A small suction fan in a cleaning robot has an ABS impeller with seven blades that are open on their lower side, and this part closes them. It spins with them at 13,000 rpm. Use the shaft's axis and the plane of the blades' lower edges as datum. The blades run from a radius of about 13 mm to 30 mm, and each has a peg 1 mm across and 1 mm long at a radius of 21.3 mm. The fixed floor of the housing starts 2.4 mm below the plane, is 2 mm thick and has a 28.6 mm hole through which the air comes up. The scroll leaves a radius of 32 mm free. Air that slips back under the blades is lost suction. Quantity: 100,000 a year.

Air wants to leak from the blades' tips back to the hole in the floor, so the part is a disc with a neck. The disc is 60 mm across and 1.2 mm thick, which leaves 1.2 mm over the floor. The neck reaches 2.5 mm further down and ends 1.3 mm inside the hole, with 0.6 mm of clearance round it. Leaking air has to turn twice through that gap.

The bore is 25 mm, so the blades' inner ends are fully covered.

It is moulded in ABS, like the impeller, so that the two can be welded. Seven holes of 1.1 mm take the pegs and centre the disc before welding. The pegs are shorter than the disc is thick and don't stand out below.

At 41 m/s the rim's stress is at most 1,050 x 41², or 1.8 MPa, so a thin disc is enough.

The model, in CadQuery:

```python
"""Shroud."""

import cadquery as cq

IMPELLER_D = 60
EYE_D = 28
BLADES = 7
SHROUD_T = 1.2
SHROUD_NECK = 2.5

BLADE_PEG = (EYE_D + IMPELLER_D) / 4 - 0.7, 52  # radius and angle; locates the shroud for welding

r = EYE_D / 2

# revolved sections are drawn as radius and height
part = (
    cq.Workplane("XZ")
    .polyline([
        (r - 1.5, 0),
        (IMPELLER_D / 2, 0),
        (IMPELLER_D / 2, -SHROUD_T),
        (r - 0.3, -SHROUD_T),
        (r - 0.35, -SHROUD_T - SHROUD_NECK),
        (r - 1.45, -SHROUD_T - SHROUD_NECK),
    ])
    .close()
    .revolve(360, (0, 0), (0, 1))
)

pegs = (
    cq.Workplane("XY")
    .polarArray(*BLADE_PEG, 360, BLADES)
    .circle(1.1 / 2)
    .extrude(-SHROUD_T)
)

result = part.cut(pegs)
```
